- Cylinder in which a sprung piston keeps oil slightly above sea pressure, down to 7,000 m. The difference never passes 1 bar.
- Datum: centre of the foot, z up.
- Piston: 140 mm bore, 78 stroke, with a rubber ring and guide bands. It bottoms on a central boss 40 across and 5 high.
- Above the piston's underside: 21 mm to the spring's seat, 172 of spring with the piston down, then a cap that screws 16 mm into the mouth, M146x2.
- Stands on a shelf: M8 screws from below at (±45, 0). Three M18x1.5 fittings also enter from below, at (0, 0) and (±22, 42).
- Two M18x1.5 hoses leave low on the side, 18° either side of -y.
- The next unit stands 190 mm away, centre to centre.
- Always wet. Six a year.

One bar asks almost nothing of the wall, so threads and sealing set the shape. I turn it from 6061-T6 bar and hard anodise it, which gives the piston's ring a hard, smooth bore and resists the sea.

The outside is 164 mm. That leaves 9 mm of wall behind the cap's thread and 26 mm to the next unit. Below the thread the bore narrows from 142 to 140 over a short taper, so the rubber ring enters without being cut.

The base is 40 mm thick because hoses enter it from the side. Their ports lie 22 mm up, then turn into 10 mm risers that open in the floor 50 mm from the axis. There the piston's boss can't cover them. The three fittings and the M8 threads come straight up from the foot. Total height is 40 + 21 + 172 + 16 = 249 mm.

The model, in OpenSCAD:

```openscad
// Compensator body.

$fn = 192;

COMP_BORE = 140;
COMP_H = 249;
COMP_BASE = 40;
COMP_FEET = [[-45, 0], [45, 0]];
COMP_PORT_Z = 22;
COMP_PORTS = [-18, 18];
// in the base, through the shelf
COMP_SERVICE = [
    [0, 0],     // Low oil switch
    [-22, 42],  // Fill coupling
    [22, 42]    // Oil relief valve
];
MIDDLE = [[0, 0]];
eps = 0.01;


// Holes that go down from a face; tip is the angle of the drill's point, where that stays in the piece.
module drill(spots, d, depth, tip = 0) {
    for (p = spots) translate([p[0], p[1], -depth]) {
        if (tip > 0) {
            h = d / 2 / tan(tip / 2);
            rotate_extrude()
                polygon([[0, -h], [d / 2, 0], [d / 2, depth + eps], [0, depth + eps]]);
        } else {
            cylinder(d = d, h = depth + eps);
        }
    }
}

// Blind threads, with the core hole two pitches deeper.
module tap(spots, d, depth, pitch) {
    drill(spots, d, depth);
    drill(spots, d - pitch, depth + 2 * pitch);
}

// A half section (radius, z), with the outer corners chamfered.
module barrel_profile(bore, chamfer = 1) {
    r = bore / 2;
    polygon([
        [0, 0],
        [r + 12 - chamfer, 0], [r + 12, chamfer],
        [r + 12, COMP_H - chamfer], [r + 12 - chamfer, COMP_H],
        [r + 3, COMP_H], [r + 3, COMP_H - 18],
        [r + 3.3, COMP_H - 18], [r + 3.3, COMP_H - 23],
        [r + 1, COMP_H - 23], [r, COMP_H - 26],
        [r, COMP_BASE], [0, COMP_BASE]
    ]);
}

module comp_port(bore) {
    size = 18;
    pitch = 1.5;
    passage = 12;
    riser = 10;

    translate([0, -bore / 2 - 12, COMP_PORT_Z]) rotate([90, 0, 0]) {
        drill(MIDDLE, passage, 33 + riser / 2, tip = 118);
        tap(MIDDLE, size, 12 + 2 * pitch, pitch);
    }
    translate([0, -bore / 2 - 12 + 32, COMP_BASE])
        drill(MIDDLE, riser, COMP_BASE - COMP_PORT_Z);
}


difference() {
    rotate_extrude() barrel_profile(COMP_BORE);

    for (a = COMP_PORTS) rotate([0, 0, a]) comp_port(COMP_BORE);

    mirror([0, 0, 1]) {
        drill(COMP_SERVICE, 12, COMP_BASE + eps);
        tap(COMP_SERVICE, 18, 15, 1.5);
        tap(COMP_FEET, 8, 18, 1.25);
    }
}
```
